A drone battery has twelve 21700 cells lying side by side between two of these end frames. Datum: the middle of the cells' pattern on their end face, x along the pack.

The cells are 21.4 mm in diameter, 21.55 at most, in four columns and three rows at 22.6 mm pitch. They weigh 70 g each; at 2 g each frame carries about 8 N. Cells must not slide out endways.

Copper links 10 mm wide run over the cell ends along rows and columns. They are welded from outside and must not touch one another. An insulating sheet then covers them and needs support.

A circuit board, 1.2 mm thick and 58 mm high, stands across the pack with its inner face at x = 46.2. Copper tabs 10 mm wide fold onto its outer face at two of the three rows' heights. The battery's tray and end covers leave room from x = -46.4 to 51.4. We need 200 a year.

Thin webs between pockets, and a board slot beside them, suit powder printing. PA12 insulates, and a flame-retardant grade belongs here.

The pockets are 21.8 mm wide, so the largest cell still enters with room for silicone. That leaves 0.8 mm between neighbours. They are 5 mm deep, enough to locate the cells without covering them.

On the outside, 1.5 mm proud of the cells' ends, stand two long rails and six studs 11 mm square. They overlap the cells' rims and stop them. The gaps between studs are 11.6 mm, so each 10 mm link has its own lane, and the same faces support the cover sheet. An 8 mm hole through each stud saves mass.

The board slides into a slot 1.5 mm wide, with pockets behind it for the folded tabs and their solder. The frame is 97 x 70 mm, from x = -46 to 51, inside the tray's limits.

The model, in CadQuery:

```python
"""Cell holder. x runs along the pack, z = 0 is the cells' end. Two rails and six studs stop the cells, keep the links apart and back the side cover."""

import cadquery as cq

CELL_LENGTH = 70
CELL_PITCH = 22.6
CELL_COLUMNS = 4
CELL_ROWS = 3
CELL_POCKET = 21.8
CELLS = [((k - (CELL_COLUMNS - 1) / 2) * CELL_PITCH, ((CELL_ROWS - 1) / 2 - row) * CELL_PITCH) for row in range(CELL_ROWS) for k in range(CELL_COLUMNS)]
PACK_FRONT, PACK_REAR, PACK_HEIGHT = -46, 51, 70
HOLDER_DEPTH = 5
HOLDER_RAIL = 1.5
HOLDER_CORNER = 0.5
HOLDER_STUD = 11
GUARD_Y, GUARD = 46.2, (CELL_LENGTH - 1, 58, 1.2)
LINK_WIDTH = 10

studs = (
    cq.Workplane("XY")
    .rarray(CELL_PITCH, CELL_PITCH, CELL_COLUMNS - 1, CELL_ROWS - 1)
    .rect(HOLDER_STUD, HOLDER_STUD)
    .extrude(HOLDER_RAIL)
    .edges("|Z")
    .fillet(1)
)
link_space = (
    cq.Workplane("XY")
    .rect(2 * PACK_REAR + 2, (CELL_ROWS - 1) * CELL_PITCH + LINK_WIDTH + 4)
    .extrude(HOLDER_RAIL)
    .cut(studs)
)

holder = (
    cq.Workplane("XY", origin=((PACK_FRONT + PACK_REAR) / 2, 0, -HOLDER_DEPTH))
    .rect(PACK_REAR - PACK_FRONT, PACK_HEIGHT)
    .extrude(HOLDER_DEPTH + HOLDER_RAIL)
    .edges("|Z")
    .fillet(HOLDER_CORNER)
    .cut(link_space)
    .copyWorkplane(cq.Workplane("XY", origin=(0, 0, HOLDER_RAIL)))
    .rarray(CELL_PITCH, CELL_PITCH, CELL_COLUMNS - 1, CELL_ROWS - 1)
    .hole(2 * 4)
    .copyWorkplane(cq.Workplane("XY"))
    .pushPoints(CELLS)
    .circle(CELL_POCKET / 2)
    .cutBlind(-HOLDER_DEPTH)
    .pushPoints([(GUARD_Y + GUARD[2] / 2, 0)])
    .rect(GUARD[2] + 0.3, GUARD[1] + 0.4)
    .cutBlind(-HOLDER_DEPTH)
    # room for the end links' tabs and their solder
    .pushPoints([(GUARD_Y + GUARD[2], (row - (CELL_ROWS - 1) / 2) * CELL_PITCH) for row in range(CELL_ROWS)])
    .rect(2, LINK_WIDTH + 1)
    .cutBlind(-HOLDER_DEPTH)
)

result = holder
```
